A sheet-steel cover on an electrical box slides 14 mm toward the fitter to leave its two locating pins, and it needs something at its near edge by which he can draw it with one hand, pulling up to 50 N. Taking the near edge as y = 0 and its middle as x = 0, the cover is 1.5 mm thick and flat, a moulded frame stands in it from y = 30 mm, and beneath it a space from x = -14 to 14 mm and 9 mm deep is free for whatever holds the piece. The box is used indoors, its cover is painted, and 2,000 pieces are needed a year.

A flat plate is enough, so I cut it from 2 mm DC01 by laser, tumble off the burrs and powder-coat it to match the cover. It is 26 mm wide and stands 9 mm out over the edge, which gives finger and thumb a hold. The outer corners are rounded to 5 mm because hands meet them.

It reaches back to y = 22 mm, short of the frame. Two 4 mm blind rivets hold it, through 4.3 mm holes that still pass them after coating. Their heads are 8.4 mm across. Set side by side 8 mm apart they would touch, so one hole sits 6 mm further back. That puts the centres 10 mm apart and keeps both tails within the free space. Two rivets also stop the tab from turning, and at 50 N each carries only 25 N.

The model, in build123d:

```python
"""Edge tab. A finger draws the unfastened switch cover off its pins by it."""

from build123d import *

PLATE = 2
COATED_RIVET_HOLE = 4.3
TAB_W, TAB_Y = 26, (-9, 22)
TAB_RIVETS = [(-4, 10), (4, 16)]
ADD = Mode.ADD
CUT = Mode.SUBTRACT
WAY = {"X": (1, 0, 0), "Y": (0, 1, 0), "Z": (0, 0, 1)}


def about(size, middle=0):
    return middle - size / 2, middle + size / 2


def corners(u, v):
    return [(u[0], v[0]), (u[1], v[0]), (u[1], v[1]), (u[0], v[1])]


def square_to(axis, at):
    return {"X": Plane.YZ.offset(at), "Y": Plane.XZ.offset(-at), "Z": Plane.XY.offset(at)}[axis]


def prism(axis, points, span, radii=(), mode=ADD):
    """An outline with a radius at each corner, extruded along the axis."""
    with BuildSketch(square_to(axis, min(span))) as outline:
        Polygon(*points, align=None)
        for point, radius in zip(points, radii):
            if radius:
                fillet(outline.vertices().sort_by_distance((*point, 0))[0], radius)
    extrude(outline.sketch, abs(span[1] - span[0]), dir=WAY[axis], mode=mode)


def holes(axis, points, d, span):
    with BuildSketch(square_to(axis, min(span))) as circles:
        with Locations(*points):
            Circle(d / 2)
    extrude(circles.sketch, abs(span[1] - span[0]), dir=WAY[axis], mode=CUT)


with BuildPart() as tab:
    prism("Z", corners(about(TAB_W), TAB_Y), (0, PLATE), [5, 5, 2, 2])
    holes("Z", TAB_RIVETS, COATED_RIVET_HOLE, (0, PLATE))

result = tab.part
```
